Left half of a toy dog's hollow white head, 56 mm wide, split on the middle plane. Points are (back, up) in mm from the neck's centre, midway through the trunk's 1.2 mm shelf.

- Right half: 2.3 x 8 screws from the left at (-9.5, 59.5), (-34.5, 13) and (15, 54). Its 4.6 mm bosses cross the seam by 1 mm. Inside its edge runs a rebate 0.55 deep, behind a 0.5 mm lip.
- Neck: fixed in the shelf's hexagon hole, 15.2 across flats; four 0.9 mm leads pass. Above the shelf it stands in the trunk's round opening, 24.3 across.
- Ear pivot: 7.5 mm plug at (0.7, 46.7), 25 out, outer end tipped up 11°, screwed from inside. The plug's last 1.2 mm narrows by 12° a side. The ear's 26 mm hub turns round it, 0.15 off the head.
- Speaker: 28 mm, rim 1.1 thick, at (-16.3, 15), facing down and 20° back.
- Eye holder: foot 8.4 x 1.0, ending 24 out at (-14, 37.5), facing forward and 30° up.
- Visor edge: (-21, 59), (-19, 38), (-32, 27), (-48, 14). Its eyes sit round the first two bosses, and its tabs lie behind the shells' edges.
- Ear or visor pulled with 90 N.
- 200,000 yearly.

So many seats in one piece point to injection moulding, in white ABS for its toughness and finish. The skin is 1.0 mm thick.

Three wells take the screws. Each head bears 2.3 mm from the seam, and the tube's mouth receives the other half's boss, which aligns the two. A 0.5 mm tongue along the seam keeps the skins flush.

At the neck a 15 mm hexagon stops the head turning, and a 1.5 mm flange below the shelf stops it lifting out. The neck is hollow for the leads.

The ear's plug enters a socket 1.2 mm deep; the screw bears on the 1.2 mm of wall behind it. Two notched ribs hold the speaker's rim over three sound slots in the chin, and a small pocket takes the eye holder's foot. Closing the head locks both in place without glue.

The part in build123d (millimetres):

```python
"""Left head shell.

x points to the dog's left, y to its rear and z up; the neck's centre, the brief's datum, is at (0, -13, 74.5) here.
"""

import functools
import math
from build123d import *

WALL, RIB, STRUT, DRAFT = 1.0, 0.9, 1.2, 0.6  # a strut is a rib that stands free
LAP = 0.5
LAP_LIP = 0.5
ROOT = WALL / 2
GAP = 0.15  # between mouldings that meet
SLACK = 0.2
FAR = 45  # beyond any skin
PILOT = 1.8
PASS = 2.5
BOSS = 4.6
WELL = 4.8
SCREW = 8
WELL_TUBE = WELL + 2 * RIB
SPIGOT, WELL_FLOOR = 1.0, 2.3  # a boss enters the tube opposite; the screw's head bears here
LINE_WIDTH, LINE_DEPTH = 0.9, 0.2  # panel lines
NECK_Y, NECK_D, NECK_KEY, NECK_SHELF, NECK_FLANGE = -13, 24, 15, 74.5, 1.5  # the hexagon key and its shelf
HEAD = [(-13, 88, 2.2), (-26, 82.5, 2.2), (-39, 79.3, 2.3), (-51, 80, 2.4), (-60, 86.5, 2.5), (-64, 98.5, 2.6), (-61.5, 110, 2.6),
        (-54, 118.5, 2.5), (-45.5, 123.3, 2.6), (-39.5, 129, 2.6), (-33, 136, 2.6), (-24, 140, 2.6), (-14, 141, 2.6), (-3, 138.5, 2.6),
        (6.5, 130.5, 2.5), (11.3, 116.5, 2.4), (8.5, 103.5, 2.3), (-1, 94, 2.2)]
HEAD_CENTRE, HEAD_HALF, HEAD_CHEEK = (-19, 113), 28, 2.25
VISOR_EDGE = [(-35.5, 143), (-34.3, 134), (-31.9, 121.5), (-32.4, 112.5), (-37.2, 106.3), (-45, 101.6), (-54, 94.8), (-61.2, 88.2), (-68, 81)]
JAW_LINE = [(14, 116), (4.5, 116), (-3, 104.5), (-24, 94), (-35, 90), (-41.5, 84), (-43, 77)]
HEAD_SCREWS = [(-22.5, 134), (-47.5, 87.5), (2, 128.5)]
SOUND_SLOTS, SOUND_SLOT = (-38, -33.5, -29), (18, 1.6)
SPEAKER = Plane((0, -29.3, 89.5), (1, 0, 0), (0, math.sin(math.radians(20)), -math.cos(math.radians(20))))
SPEAKER_D = 28
SPEAKER_EDGE = 1.1
SPEAKER_RIBS = (-7, 7)
FACE = Plane((0, -27, 112), (1, 0, 0), (0, -math.cos(math.radians(30)), math.sin(math.radians(30))))  # z is the line of sight
EYE_WIDTH = 8.4
EYE_FOOT = 24
EAR_AT, EAR_X, EAR_TILT = (-12.3, 121.2), 25, 11
EAR_HUB = 26
PLUG_D = 18.4
PLUG_JOURNAL, PLUG_SPIGOT, PLUG_SCREW_SEAT, EAR_SEAT = 7.5, 1.2, 2.4, 1.6  # the journal's diameter, and depths in the head's wall


def tan(degrees):
    return math.tan(math.radians(degrees))


def polar(at, length, degrees):
    return at[0] + length * math.cos(math.radians(degrees)), at[1] + length * math.sin(math.radians(degrees))


def bearing(a, b):
    return math.degrees(math.atan2(b[1] - a[1], b[0] - a[0]))


NECK_BOTTOM = NECK_SHELF - STRUT / 2 - GAP - NECK_FLANGE


def across(at, turn=0, side=1, x=0):
    """Places a round piece on an axis across the dog, its own z pointing out to that side."""
    return Pos(0, *at) * Rot(turn, 0, 0) * Rot(0, 0, 90 - 90 * side) * Plane.YZ.offset(x).location


def ear_place(side):
    return Pos(0, *EAR_AT) * Rot(0, 0, 90 - 90 * side) * Pos(EAR_X, 0, 0) * Rot(0, -EAR_TILT, 0) * Plane.YZ.location


def lofted(rings, depth, axis):
    """A smooth solid through rings of points, or the one that lies depth under its surface."""
    last, count, wires, steps = len(rings) - 1, len(rings[0]), [], [0]
    for k in range(count):
        steps.append(steps[-1] + (rings[last // 2][(k + 1) % count] - rings[last // 2][k]).length)
    for i, ring in enumerate(rings):
        along = [(rings[min(i + 1, last)][k] - p).normalized() if i < last else Vector() for k, p in enumerate(ring)]
        along = [a + (p - rings[i - 1][k]).normalized() if i else a for (k, p), a in zip(enumerate(ring), along)]
        around = [(ring[(k + 1) % count] - p).normalized() + (p - ring[k - 1]).normalized() for k, p in enumerate(ring)]
        points = [p - t.cross(a).normalized() * depth for p, t, a in zip(ring, around, along)]
        if i in (0, last):
            level = sum(p.dot(axis) for p in points) / count
            points = [p + axis * (level - p.dot(axis)) for p in points]
        wires.append(Wire([Edge.make_spline(points, periodic=True, parameters=steps)]))
    return Solid.make_loft(wires)


def pebble(outline, centre, half, depth, cheek=2, splay=0):
    """A rounded body with that side outline, half wide to each side at its centre."""
    rings = []
    for k in range(-7, 8):
        out = math.sin(math.radians(12.5 * k))
        flat = [Vector(centre) + (Vector(y, z) - Vector(centre)) * (1 - abs(out) ** n) ** (1 / cheek) for y, z, n in outline]
        rings.append([Vector(half * out - tan(splay) * p.Y, p.X, p.Y) for p in reversed(flat)])
    return lofted(rings, depth, Vector(1, 0, tan(splay)).normalized())


@functools.cache
def head(depth=0):
    return pebble(HEAD, HEAD_CENTRE, HEAD_HALF, depth, HEAD_CHEEK)


def cone(plane, d, length, draft=DRAFT, corner=0):
    """d across on the plane, where its edge may be rounded, and wider by the draft along its normal."""
    solid = Solid.make_cone(d / 2, d / 2 + length * tan(draft), length, plane) if draft else Solid.make_cylinder(d / 2, length, plane)
    return solid.fillet(corner, solid.faces().sort_by(Axis(plane.origin, plane.z_dir))[0].edges()) if corner else solid


def post(at, d, start, end=FAR, draft=DRAFT, corner=0):
    """A boss or hole along x."""
    return cone(Plane((start, *at), (0, 0, -1), (end - start, 0, 0)), d, abs(end - start), draft, corner)


def pilot(at, way, depth):
    """The hole in which a screw cuts its thread, from its mouth inward."""
    return cone(Plane(at, z_dir=way), PILOT + 0.1, depth, -DRAFT)


def wedge(plane, long, wide, length, draft=DRAFT):
    """long by wide on the plane, and larger by the draft along its normal."""
    grown = 2 * length * tan(draft)
    with BuildPart() as blade:
        with BuildSketch(plane.offset(length).reverse()):
            Rectangle(long + grown, wide + grown)
        extrude(amount=length, taper=draft)
    return blade.part


def rib(at, long, high, start, turn=0, draft=DRAFT):
    """A rib along x, long by high at its tip and thicker toward the skin."""
    return wedge(Plane(across(at, turn, x=start)), long, high, FAR - start, draft)


def block(x, y, z):
    """A box between those limits."""
    return Solid.make_box(x[1] - x[0], y[1] - y[0], z[1] - z[0], Plane((x[0], y[0], z[0])))


def turned(*profile):
    """A polygon of (radius, z), revolved about z; a corner's third number is its radius."""
    with BuildPart() as piece:
        with BuildSketch(Plane.XZ) as section:
            Polygon(*[corner[:2] for corner in profile], align=None)
            for r, z, radius in [corner for corner in profile if len(corner) > 2]:
                fillet(section.vertices().sort_by_distance((r, z, 0))[0], radius)
        revolve(axis=Axis.Z)
    return piece.part


def hexagon(plane, flats, length, draft=0):
    """A hexagon bar with its flats toward the plane's x, larger by the draft along its normal."""
    with BuildPart() as bar:
        with BuildSketch(plane):
            RegularPolygon(flats / 2, 6, major_radius=False, rotation=30)
        extrude(amount=length, taper=-draft)
    return bar.part


def on_side(plane, y=0, z=0):
    """A point of a tilted plane's own y and z, as seen from the side."""
    return tuple(plane.from_local_coords((0, y, z)))[1:]


def slope(plane):
    return bearing((0, 0), tuple(plane.y_dir)[1:])


def left_half(solid, past=0):
    return solid & block((-past, 2 * FAR), (-200, 200), (-200, 200))


def panel_line(points, floor):
    """The cutter of a shallow groove in a skin."""
    with BuildPart() as cutter:
        with BuildSketch(Plane.YZ):
            with BuildLine():
                FilletPolyline(*points, radius=7) if len(points) > 2 else Line(*points)
                offset(amount=LINE_WIDTH / 2)
            make_face()
        extrude(amount=FAR, both=True)
        add(floor, mode=Mode.SUBTRACT)
    return cutter.part


def screw_wells(spots, side, seam=0):
    """What the screws take out of a half shell's outside. They go in from the left; on the right a like well cores the post."""
    if side > 0:
        return [post(at, WELL, seam + WELL_FLOOR) for at in spots]
    return [post(at, WELL, SCREW - WELL_FLOOR + 1.5) for at in spots]


def screw_posts(spots, side):
    posts = []
    for at in spots:
        if side > 0:
            posts.append(post(at, WELL_TUBE, 0) - post(at, BOSS + GAP, SPIGOT, -1, 3) - post(at, PASS, -1, WELL_FLOOR + 1, 0))
        else:
            floor = SCREW - WELL_FLOOR + 1.5
            posts.append(post(at, BOSS, -SPIGOT, floor) + post(at, WELL_TUBE, floor - WALL) - pilot((-2, *at), (1, 0, 0), floor + 3))
    return posts


def spigots(spots, side):
    """Room in the outside for the bosses that stand over the seam."""
    return [post(at, BOSS - 0.1, 1, -SPIGOT, -DRAFT) for at in spots if side < 0]


def tongue(skin, seam=Plane.YZ):
    """What one half's outside gains beyond the seam: the inner part of its wall."""
    return skin(LAP_LIP + 0.05) & seam.location * block((-200, 200), (-200, 200), (-LAP, 0.2))


def rebate(skin, seam=Plane.YZ):
    """What the other half's inside gains, to take that tongue."""
    return skin(LAP_LIP) & seam.location * block((-200, 200), (-200, 200), (-1, LAP + 0.05))


def handed(solid, side):
    return solid if side > 0 else solid.mirror(Plane.YZ)


def shell(outside, inside):
    with BuildPart() as moulding:
        add(outside)
        add(inside, mode=Mode.SUBTRACT)
    return moulding.part


def tapered_slot(plane, long, wide, depth, lean=1):
    """A round-ended slot across the seam, a little wider there so that it leaves the mould."""
    end, r = (long - wide) / 2, wide / 2
    with BuildPart() as slot:
        with BuildSketch(plane):
            with BuildLine():
                Polyline((end, r), (0, r + end * tan(lean)), (-end, r))
                ThreePointArc((-end, r), (-end - r, 0), (-end, -r))
                Polyline((-end, -r), (0, -r - end * tan(lean)), (end, -r))
                ThreePointArc((end, -r), (end + r, 0), (end, r))
            make_face()
        extrude(amount=depth, dir=plane.z_dir)
    return slot.part


def visor_prism(back=0, side=1, lean=DRAFT + 0.2):
    """All that lies before the visor's edge on one side; it leans forward a little, for the head shell's draft."""
    edge = [tuple(Vector(p) - Vector(tuple(FACE.z_dir)[1:]) * back) for p in VISOR_EDGE]
    with BuildSketch(Plane.YZ) as outline:
        with BuildLine():
            Spline(*edge)
            Polyline(edge[-1], (-96, 51), (-130, 150), (-39, 180), edge[0])
        make_face()
    return Solid.extrude(outline.sketch.face(), (Vector(side, 0, 0) + FACE.z_dir * tan(lean)) * FAR)


def neck_bore():
    return hexagon(Plane((0, NECK_Y, NECK_SHELF - 4)), NECK_KEY - 2 * WALL, 7)


@functools.cache
def head_skin():
    r, shelf = NECK_D / 2, STRUT / 2 + SLACK
    with BuildPart() as skin:
        add(left_half(head()))
        add(panel_line(JAW_LINE, head(LINE_DEPTH)), mode=Mode.SUBTRACT)
        neck = Pos(0, NECK_Y, NECK_SHELF) * Rot(0, 0, 180)
        add(left_half(neck * turned((0, shelf - 0.2), (r, shelf + 0.2, ROOT + WALL), (r, 23), (0, 23))))
        with BuildSketch(Plane.YZ):  # the flange under the shelf
            with Locations((NECK_Y, NECK_BOTTOM + NECK_FLANGE / 2)):
                Rectangle(NECK_D - 3, NECK_FLANGE)
        extrude(amount=r - 1.5, taper=1)
        add(left_half(hexagon(Plane((0, NECK_Y, NECK_SHELF - 1.2)), NECK_KEY, 2.4)))
        seat = Plane(ear_place(1))
        add(cone(seat, EAR_HUB + 1, 10, EAR_TILT + 4), mode=Mode.SUBTRACT)
        add(cone(seat.reverse(), EAR_HUB + 0.2, 7, EAR_TILT + 4))
        add(cone(seat.reverse(), PLUG_JOURNAL + 0.05, PLUG_SPIGOT, -EAR_TILT - 1), mode=Mode.SUBTRACT)  # the plug's socket
    return skin.part


@functools.cache
def head_room():
    r = NECK_D / 2 - WALL
    with BuildPart() as room:
        add(left_half(head(WALL), 2))
        add(Pos(0, NECK_Y, NECK_SHELF) * Rot(0, 0, 180) * turned((0, 1.6), (r, 2.1, ROOT), (r, 23), (0, 23)))
        add(neck_bore())
        seat = Plane(ear_place(1)).offset(-WALL)
        add(cone(seat, EAR_HUB + 3, 10, EAR_TILT + 4), mode=Mode.SUBTRACT)
        add(cone(seat.reverse(), EAR_HUB - 1.8, 6, EAR_TILT + 4, ROOT))
        add(cone(seat.reverse(), PLUG_D - 1, EAR_SEAT - WALL, -EAR_TILT - 4), mode=Mode.SUBTRACT)
        add(cone(seat.reverse(), PLUG_JOURNAL + 3, PLUG_SCREW_SEAT - WALL, -EAR_TILT - 4), mode=Mode.SUBTRACT)
        x, *at = Plane(ear_place(1)).offset(-(PLUG_SPIGOT + PLUG_SCREW_SEAT) / 2).origin
        add(post(at, PASS + 0.2, x - 2, x + 2, 0))
        # ribs notched for the speaker's rim, and the socket of the eye holder
        r = SPEAKER_D / 2
        speaker = SPEAKER.location * Rot(0, 0, 180) * turned(
            (0, 12), (r - 1.2, 12), (r - 1.2, 0.05), (r + 0.1, 0.05), (r + 0.1, -SPEAKER_EDGE - 0.1), (r - 1.2, -SPEAKER_EDGE - 0.1), (r - 1.2, -9), (0, -9))
        add([rib(on_side(SPEAKER, y, 3), RIB, 12, 9, slope(SPEAKER)) - speaker for y in SPEAKER_RIBS], mode=Mode.SUBTRACT)
        fillet(room.edges(Select.NEW), ROOT)
        at = on_side(FACE, z=WALL / 2)
        pocket = rib(at, EYE_WIDTH + 0.2, WALL + 0.2, EYE_FOOT - 3.5, slope(FACE), -DRAFT) & block((0, EYE_FOOT + 0.1), (-200, 0), (0, 200))
        add(rib(at, EYE_WIDTH + 2.2, WALL + 2.2, EYE_FOOT - 2.8, slope(FACE)) - pocket, mode=Mode.SUBTRACT)
        for y in SOUND_SLOTS:
            add(tapered_slot(Plane((0, y, 77)), *SOUND_SLOT, 9.5))
    return room.part


def head_halves(side):
    with BuildPart() as outside:
        add([head_skin(), *spigots(HEAD_SCREWS, side)])
        if side > 0:
            add(tongue(head))
        add(screw_wells(HEAD_SCREWS, side), mode=Mode.SUBTRACT)
    with BuildPart() as inside:
        add(head_room())
        if side < 0:
            add(rebate(head))
        add(screw_posts(HEAD_SCREWS, side), mode=Mode.SUBTRACT)
        if side > 0:  # ties the rear well to the wall
            outward = bearing(HEAD_CENTRE, HEAD_SCREWS[-1])
            add(rib(polar(HEAD_SCREWS[-1], WELL_TUBE / 2 + 0.7, outward), 2.8, WELL - 0.4, 0, outward), mode=Mode.SUBTRACT)
        add(Pos(-2, 0, 0) * visor_prism(GAP))
    return handed(outside.part, side), handed(inside.part, side)


result = shell(*head_halves(1))
```
